Please design the rear bracket of a PCIe network card; we need 100,000 a year. Measure from its lower tip (z), its outer face (y, inward) and the long edge behind the board (x).

Chassis: full-height bracket, 120 x 18.42 mm in 0.86 mm sheet. The bottom slot takes a tongue 10.2 wide, centred at x 9.2. The top shelf lies outward and its screw sits at x 0, y -5.08. The card is earthed there.

Board: 1.57 thick, component face at x 3, holes of 3.2 at y 7, z 24.2 and 78.5. Nothing may stand over 2.67 behind it.

Ports: sprung cages bear on the edges of openings spanning x 3.1 to 14.1 and 15.4 high, centred at z 42.3 and 65.5. The edge at x 3.1 also stops each cage's latch tongue when it is pressed to free a module. Lenses of 3.1 diameter pass through at x 5.4 and 10.5, z 31.3 and 54.5.

Cooling air leaves here. Modules push inward with 18 N. A 90 N outward pull is backed by the chassis wall.

Everything here can be pierced and folded from one 0.86 mm strip, so I choose DC01 steel from a progressive die, then nickel plate for a clean earth contact.

Two ears fold back behind the board. A loose M3 nut there would stand 0.86 + 2.4 = 3.26 mm out, so each ear has a tapped collar 1 mm high instead. That gives 1.86 mm of thread, 3.7 turns.

A flange 3 mm deep runs from z 21.7 to 114.3 and stiffens the face against the 18 N push. The face steps in round each ear to free the bend.

Lens holes are 3.7 mm, 0.3 mm clear all round. The rest of the face is opened with 21 hexagonal vents, 4.25 mm across flats, about 320 mm² together. Their webs are 0.87 mm, about one sheet thickness, which a punch can leave standing. Three lose an outer corner near the edges.

The top tab has an open notch 4.42 mm wide and a V-shaped tooth that the chassis' screw presses down for earth.

CAD program (CadQuery, mm):

```python
"""Bracket."""

from math import radians, sin, tan
import cadquery as cq

BOARD_T, BOARD_FACE = 1.57, 3                  # component face, from the bracket's edge
BOARD_FOOT, BOARD_HEIGHT = 15.16, 68.9
BOARD_TOP = BOARD_FOOT + BOARD_HEIGHT
SCREW_X = 7
SCREW_YS = (24.2, 78.5)
BRACKET_W, BRACKET_H, BRACKET_T, BRACKET_R = 18.42, 120, 0.86, 0.45
MIDDLE = BRACKET_W / 2
TOE_W, TOE_H, TOE_R, TOE_BEND, TOE_ANGLE = 10.2, 7.3, 1.9, 5.2, 5
TAB_SHIFT, TAB_DEPTH, TAB_NECK = 2.54, 10.6, 117.1
NOTCH_W, NOTCH_Y = 4.42, -5.08                 # for the chassis' 6-32 or M3 screw
EARTH_X, EARTH_PITCH, EARTH_DROP = 2.8, 1.7, 0.7
EARTH_W, EARTH_SLOT, EARTH_END = 1.6, 0.9, 9
FLANGE_FROM, FLANGE_TO, FLANGE_DEPTH, FLANGE_RELIEF = 21.7, 114.3, 3, 1.3
EAR_W, EAR_RELIEF = 7.4, 1.7
EAR_DEPTH, COLLAR_H, THREAD = 10.7, 1, 3       # tapped collars behind the board
EAR_X = BOARD_FACE - BOARD_T - BRACKET_T / 2
EAR_ROOT = EAR_X + BRACKET_T / 2 + BRACKET_R
VENT_AF = 4.25                                 # webs of one sheet thickness
VENT_PITCH, VENT_COLUMN, VENT_ROWS, VENT_TOP, VENT_LOW, VENT_CROP = 5.12, 4.45, 6, 107.7, 23.4, 5.9
PILOT_D, PILOT_Z, HANGER_D, HANGER_Z = 5, 12.9, 1.8, 117
WINDOW_X, WINDOW_W, WINDOW_H, WINDOW_R = 3.1, 11, 15.4, 0.4  # the edge at WINDOW_X stops the latch tongue
PORTS = (42.3, 65.5)
LENS_HOLE = 3.7
LENS_ZS = (2.4, 7.5)
LENS_DROP = 11
LAMPS = [port - LENS_DROP for port in PORTS]
FACE_Y, TAB_Z, FLANGE_X = BRACKET_T / 2, BRACKET_H + BRACKET_T / 2, BRACKET_W - BRACKET_T / 2
SPINE = [(FACE_Y + TOE_BEND * tan(radians(TOE_ANGLE)), 0), (FACE_Y, TOE_BEND), (FACE_Y, TAB_Z), (-TAB_DEPTH, TAB_Z)]
FLANGE = [(FLANGE_X - BRACKET_T * 1.5, FACE_Y), (FLANGE_X, FACE_Y), (FLANGE_X, FLANGE_DEPTH)]
EAR = [(EAR_ROOT + BRACKET_T / 2, FACE_Y), (EAR_X, FACE_Y), (EAR_X, EAR_DEPTH)]
EARTH = [(EARTH_X - 0.6, 0), (EARTH_X, 0), (EARTH_X + EARTH_PITCH, -EARTH_DROP), (EARTH_X + 2 * EARTH_PITCH, 0)]


def outline(sketch, corners):
    """A closed wire on a workplane, from corners (x, y) or (x, y, radius)."""
    points = [cq.Vector(c[0], c[1], 0) for c in corners]
    for i, point in enumerate(points):
        radius = corners[i][2] if len(corners[i]) > 2 else 0
        back = (points[i - 1] - point).normalized()
        ahead = (points[(i + 1) % len(points)] - point).normalized()
        half = back.getAngle(ahead) / 2
        start = point + back * (radius / tan(half))
        sketch = sketch.lineTo(start.x, start.y) if i else sketch.moveTo(start.x, start.y)
        if radius:
            middle = point + (back + ahead).normalized() * (radius / sin(half) - radius)
            end = point + ahead * (radius / tan(half))
            sketch = sketch.threePointArc((middle.x, middle.y), (end.x, end.y))
    return sketch.close()


def section(line, thickness, radius):
    """The corners of a strip that is bent along a middle line."""
    points = [cq.Vector(x, y, 0) for x, y in line]
    ways = [(b - a).normalized() for a, b in zip(points, points[1:])]
    left, right = [], []
    for i, point in enumerate(points):
        a, b = ways[max(i - 1, 0)], ways[min(i, len(ways) - 1)]
        turn = a.x * b.y - a.y * b.x
        miter = cq.Vector(-a.y - b.y, a.x + b.x, 0) * (thickness / 2 / (1 + a.dot(b)))
        for side, corners in ((1, left), (-1, right)):
            corner = point + miter * side
            bend = 0 if turn == 0 else radius if turn * side > 0 else radius + thickness
            corners.append((corner.x, corner.y, bend))
    return left + right[::-1]


TOE_SIDE, FLANGE_ROOT = MIDDLE - TOE_W / 2, BRACKET_W - BRACKET_T - BRACKET_R
LEFT_TOE = [(TOE_SIDE, 0, TOE_R), (TOE_SIDE, TOE_H, 0.5), (0, TOE_H + TOE_SIDE, 0.5)]
RIGHT_TOE = [(BRACKET_W - x, z, r) for x, z, r in LEFT_TOE]
LEFT_NECK = [(0, TAB_NECK - TAB_SHIFT, 0.5), (-TAB_SHIFT, TAB_NECK, 0.5)]
RIGHT_NECK = [(FLANGE_ROOT, FLANGE_TO + FLANGE_RELIEF, 0.5), (BRACKET_W - TAB_SHIFT, TAB_NECK, 0.5)]
RIGHT_RELIEF = [(BRACKET_W, FLANGE_FROM - FLANGE_RELIEF, 0.5), (FLANGE_ROOT, FLANGE_FROM - FLANGE_RELIEF, 0.5)]
VENTS = [(MIDDLE + i * VENT_COLUMN, top - (i == 0) * VENT_PITCH / 2 - row * VENT_PITCH)
         for top, rows in ((VENT_TOP, VENT_ROWS), (VENT_LOW, 1)) for i in (-1, 0, 1) for row in range(rows)]


def ear_recess(z):
    """The bracket's edge steps in round an ear."""
    reach = EAR_W / 2 + EAR_RELIEF
    return [(0, z - reach, 0.8), (EAR_ROOT, z - reach, 0.8), (EAR_ROOT, z + reach, 0.8), (0, z + reach, 0.8)]


def vent(x, z):
    """A hexagon; beside an ear, and opposite the lower one, its outer corner is cut off."""
    side = VENT_AF * tan(radians(30))
    corners = [(side, 0), (side / 2, VENT_AF / 2), (-side / 2, VENT_AF / 2), (-side, 0), (-side / 2, -VENT_AF / 2), (side / 2, -VENT_AF / 2)]
    if x != MIDDLE and z < BOARD_TOP and (x < MIDDLE or z < PORTS[0]):
        flat, way = VENT_CROP - VENT_COLUMN, 1 if x < MIDDLE else -1
        corners = [(way * a, b) for a, b in corners[:2] + [(-flat, VENT_AF / 2), (-flat, -VENT_AF / 2), corners[5]]]
    return [(x + a, z + b, 0.4) for a, b in corners]


WINDOWS = [(WINDOW_X + WINDOW_W / 2, z) for z in PORTS]
LENSES = [(BOARD_FACE + x, z) for x in LENS_ZS for z in LAMPS]

top = BRACKET_H + 2 * BRACKET_T
left = LEFT_TOE + ear_recess(SCREW_YS[0]) + ear_recess(SCREW_YS[1]) + LEFT_NECK + [(-TAB_SHIFT, top)]
front = RIGHT_TOE + RIGHT_RELIEF + RIGHT_NECK + [(BRACKET_W - TAB_SHIFT, top)] + left[::-1]
bracket = (
    outline(cq.Workplane("YZ"), section(SPINE, BRACKET_T, BRACKET_R))
    .extrude(BRACKET_W, both=True)
    .intersect(outline(cq.Workplane("XZ"), front).extrude(TAB_DEPTH, both=True))
)

# Top tab: round corners, screw notch, and the V-shaped tooth that the chassis' screw presses down for earth
bracket = bracket.edges("|Z").edges("<Y").fillet(1)
notches = (
    cq.Workplane("XY", origin=(0, 0, BRACKET_H))
    .moveTo(-TAB_SHIFT, NOTCH_Y)
    .slot2D(2 * TAB_SHIFT + NOTCH_W, NOTCH_W)
    .moveTo(EARTH[0][0], -TAB_DEPTH)
    .rect(EARTH_END - EARTH[0][0], EARTH_W + EARTH_SLOT, centered=False)
    .extrude(BRACKET_T)
)
tooth = outline(
    cq.Workplane("XZ", origin=(0, -TAB_DEPTH, TAB_Z)), section(EARTH, BRACKET_T, BRACKET_R)
).extrude(-EARTH_W)
bracket = bracket.cut(notches).union(tooth)

# Side flange and ears
flange = outline(
    cq.Workplane("XY", origin=(0, 0, FLANGE_FROM)), section(FLANGE, BRACKET_T, BRACKET_R)
).extrude(FLANGE_TO - FLANGE_FROM)
bracket = bracket.union(flange)
for z in SCREW_YS:
    ear = outline(
        cq.Workplane("XY", origin=(0, 0, z)), section(EAR, BRACKET_T, BRACKET_R)
    ).extrude(EAR_W / 2, both=True)
    bracket = bracket.union(ear)
bracket = bracket.edges("|X").edges(">Y").fillet(2)
screws = cq.Workplane("YZ", origin=(EAR_X - BRACKET_T / 2, 0, 0)).pushPoints([(SCREW_X, z) for z in SCREW_YS])
collars = screws.circle((THREAD + BRACKET_T) / 2).extrude(-COLLAR_H)
threads = (
    cq.Workplane("YZ", origin=(EAR_X - BRACKET_T / 2, 0, 0))
    .pushPoints([(SCREW_X, z) for z in SCREW_YS])
    .circle(THREAD / 2)
    .extrude(COLLAR_H, both=True)
)
bracket = bracket.union(collars).cut(threads)

# Ports, lenses and vents
windows = (
    cq.Workplane("XZ")
    .pushPoints(WINDOWS)
    .rect(WINDOW_W, WINDOW_H)
    .extrude(-BRACKET_T)
    .edges("|Y")
    .fillet(WINDOW_R)
)
holes = (
    cq.Workplane("XZ")
    .pushPoints(LENSES)
    .circle(LENS_HOLE / 2)
    .pushPoints([(MIDDLE, PILOT_Z)])
    .circle(PILOT_D / 2)
    .pushPoints([(MIDDLE, HANGER_Z)])
    .circle(HANGER_D / 2)
    .extrude(-BRACKET_T)
)
vents = cq.Workplane("XZ")
for at in VENTS:
    vents = outline(vents, vent(*at))
bracket = bracket.cut(windows).cut(holes).cut(vents.extrude(-BRACKET_T))

result = bracket
```
